A sheet hood covers the vehicle's electronics. It has eight sides, and it must come off from outside, without reaching underneath. This part holds it at each of the four diagonal corners, so 200 a year.

Take distances r from the machine's vertical axis along the diagonal, and heights from the ground. The hood's corner wall is 2 mm thick with its inner face at r = 390 and is about 140 mm wide. It has holes for M3 screws at 216 mm height, 28 and 52 mm to each side of the diagonal. The hood's top sheet has its underside at 230 mm. Below is a flat ledge at 179.5 mm, starting at r = 355, where M4 screws come down at r = 370, 36 mm to each side.

Hood and fittings weigh about 10 kg. Reckon also with someone pulling a handle with 200 N, shared by the four corners.

The part joins a level face to an upright one, so it is an angle, laser-cut and bent once from DC01 sheet. The hood's screws must turn from outside with nobody holding a nut, so the upright leg carries the threads. That sets the sheet at 3 mm, which gives M3 six turns.

The upright's outer face is at r = 390, flat against the hood's wall. It ends at 226 mm, 4 mm under the top sheet. The foot is 32 mm deep and stays on the ledge, with two 5 mm holes for the M4 screws. The bracket is 120 mm long, which takes in the outer hood screws with 8 mm to spare at each end.

A quarter of the pull is 50 N at 36.5 mm above the ledge, 1.8 N m. Over 120 × 3 mm that bends the leg with 10 MPa.

The part in build123d (millimetres):

```python
"""Hood bracket."""

from types import SimpleNamespace as Sizes
from build123d import *

SHEET = 2
SHELF_Z = 170
BAND_T = 8
LEDGE_T = 1.5
LEDGE_Z = SHELF_Z + BAND_T + LEDGE_T
HOOD = Sizes(half=328, corner=392, top=232, mid=204, bracket_screws=(-52, -28, 28, 52), screw_z=216, foot=370, bracket_t=3)
QUARTERS = [Rot(0, 0, a) for a in (0, 90, 180, 270)]


def facing(point, way, across=None):
    """A place whose z points along way."""
    return Plane(point, x_dir=across, z_dir=way).location


def outline(points, plane=Plane.XY):
    """A face through points; a third number rounds that corner."""
    with BuildSketch() as sketch:
        Polygon(*[p[:2] for p in points], align=None)
        for x, y, radius in (p for p in points if len(p) == 3):
            fillet(sketch.vertices().sort_by_distance((x, y, 0))[0], radius)
    face = sketch.face()
    return plane * (face if face.normal_at().Z > 0 else -face)


def section(points):
    """Half the section of a round piece, from (diameter, z); a third number chamfers that corner."""
    plain, out = [Vector(p[0] / 2, 0, p[1]) for p in points], []
    for k, (p, here) in enumerate(zip(points, plain)):
        out += [here + (near - here).normalized() * p[2] for near in (plain[k - 1], plain[(k + 1) % len(plain)])] if len(p) == 3 else [here]
    return Face(Wire.make_polygon(out))


def turned(points, at=Location()):
    return at * Solid.revolve(section(points), 360, Axis.Z)


def tube(outer, inner, z0, z1):
    return [(inner, z0), (outer, z0), (outer, z1), (inner, z1)]


def cut(tool, places):
    add([at * tool for at in places], mode=Mode.SUBTRACT)


def holes(places, d, depth):
    cut(turned(tube(d, 0, -depth, 0)), places)


def bent(points, t, radius, plane=Plane.XY):
    """The section of a sheet whose outer face runs through points, with the metal on its left."""
    line = [Vector(*p) for p in points]
    ways = [(b - a).normalized() for a, b in zip(line, line[1:])]
    outer, inner = [], []
    for p, a, b in zip(line, ways[:1] + ways, ways + ways[-1:]):
        q = p + Vector(0, 0, 1).cross(a + b) * (t / (1 + a.dot(b)))
        radii = [(), ()] if a == b else [(radius + t,), (radius,)][::1 if a.cross(b).Z > 0 else -1]
        outer.append((p.X, p.Y, *radii[0]))
        inner.append((q.X, q.Y, *radii[1]))
    return outline(outer + inner[::-1], plane)


def side(x, out, z):
    """A place on the side that faces -y; its z points outward and its y up."""
    return facing((x, -out, z), (0, -1, 0), (1, 0, 0))


def corner(x, out, z):
    """The same on the corner between -y and +x."""
    return Rot(0, 0, 45) * side(x, out, z)


def on_diagonal(r, across, z):
    return Rot(0, 0, 45) * Pos(r, across, z)


def hood_bracket_feet(z):
    return [on_diagonal(HOOD.foot, s, z) for s in (-36, 36)]


def hood_screws(out):
    return [corner(x, out, HOOD.screw_z) for x in HOOD.bracket_screws]


out, t = HOOD.corner - SHEET, HOOD.bracket_t
with BuildPart() as bracket:
    extrude(bent([(HOOD.foot - 12, LEDGE_Z), (out, LEDGE_Z), (out, HOOD.top - 6)], t, t, Plane(Rot(0, 0, 45) * Plane.XZ.location)), 60, both=True)
    holes(hood_bracket_feet(LEDGE_Z + t), 5, t)
    holes([QUARTERS[1] * at for at in hood_screws(out)], 3, t)

result = bracket.part
```
